- Holds the idler pulley of a toothed belt. A spring swings it to tension the belt; then it is clamped for good.
- Datum: pivot axis, and the underside of an 8 mm deck.
- Pivot: an M4 screw from below into the deck.
- Idler: axis 24 mm to the side of the pivot. Its hub stands on a seat 8.5 mm above the datum and is held by an M3 screw that reaches 5 mm below the seat.
- The deck's edge is 7 mm from the pivot on that side, so the way up to the idler is open.
- Spring: a coil round the pivot, 10.4 mm inside and 5.8 mm tall, under the deck. Its leg pushes the part near the idler's axis.
- Belt: 8 N in each strand when set, up to 35 N if the drive jams. Its middle is 13 mm above the datum.
- 400 a year.

The pivot is under the deck and the idler above it, so the arm is a flat bar with a post that climbs past the deck's edge. I mill it in one piece from 6061, with boss, post and outline all cut from above.

The bar is 5 mm thick and 13 mm wide and lies 7 mm below the deck. That gap holds the 5.8 mm coil. A 9 mm boss fills it at the pivot, passes through the coil and seats on the deck, so tightening the screw clamps the arm and leaves the spring free.

The post is 10 mm thick. In a jam the idler pulls with 2 x 35 = 70 N, 20 mm above the post's root. That is 1,400 Nmm on 98 mm³, or 14 MPa.

Its top has an M3 thread 7 mm deep for the idler's screw. Only friction holds the clamped angle, so a jam test must show that it doesn't slip.

The model, in build123d:

```python
"""Tension arm."""

from build123d import *

CORE = {2.5: 2.05, 3: 2.5, 4: 3.3}  # tap drills
DECK_T = 8
BELT_Y = -20
TENSION_Y = 4
TENSION_GAP = 7
TENSION_T = 5
POST_D = 10
CUT = Mode.SUBTRACT
Z = Vector(0, 0, 1)
ORIGIN = [(0, 0, 0)]


def outline(*corners, mode=Mode.ADD):
    """A polygon in the open sketch; a corner's third number is its radius."""
    anticlockwise = sum(a[0] * b[1] - a[1] * b[0] for a, b in zip(corners, corners[1:] + corners[:1])) > 0
    face = Face(Wire.make_polygon([c[:2] for c in corners[::1 if anticlockwise else -1]]))
    for x, y, r in (c for c in corners if c[2:] and c[2]):
        face = face.fillet_2d(r, [face.vertices().sort_by_distance((x, y, 0))[0]])
    add(face, mode=mode)


def rect(x0, x1, y0, y1, r=0, mode=Mode.ADD):
    outline((x0, y0, r), (x1, y0, r), (x1, y1, r), (x0, y1, r), mode=mode)


def spots(points, way):
    """Places whose -z points along the way that a drill or screw goes in."""
    return [Location(Plane(p, z_dir=-way)) for p in points]


def disc(d, z0, z1, mode=Mode.ADD):
    with Locations((0, 0, (z0 + z1) / 2)):
        Cylinder(d / 2, abs(z1 - z0), mode=mode)


def holes(points, way, d, depth, counterbore=None, sink=0):
    with Locations(*spots(points, way)):
        disc(d, -depth, 0, CUT)
        if counterbore:
            disc(counterbore[0], -counterbore[1], 0, CUT)
        if sink:
            Cone(d / 2, sink / 2, (sink - d) / 2, align=(Align.CENTER, Align.CENTER, Align.MAX), mode=CUT)


def tapped(points, way, m, depth):
    """Blind threads, with the tap drill's run-out."""
    holes(points, way, CORE[m], depth + m / 2, (m, depth))


reach = BELT_Y - TENSION_Y
with BuildPart() as arm:
    with BuildSketch(Plane.XY.offset(-TENSION_GAP)):
        rect(-6.5, 6.5, reach - 6, 6, 4)
    extrude(amount=-TENSION_T)
    disc(9, -TENSION_GAP, 0)
    with Locations((0, reach)):
        disc(POST_D, -TENSION_GAP, DECK_T + 0.5)
    holes(ORIGIN, -Z, 4.2, TENSION_GAP + TENSION_T)
    tapped([(0, reach, DECK_T + 0.5)], -Z, 3, 7)

result = arm.part
```
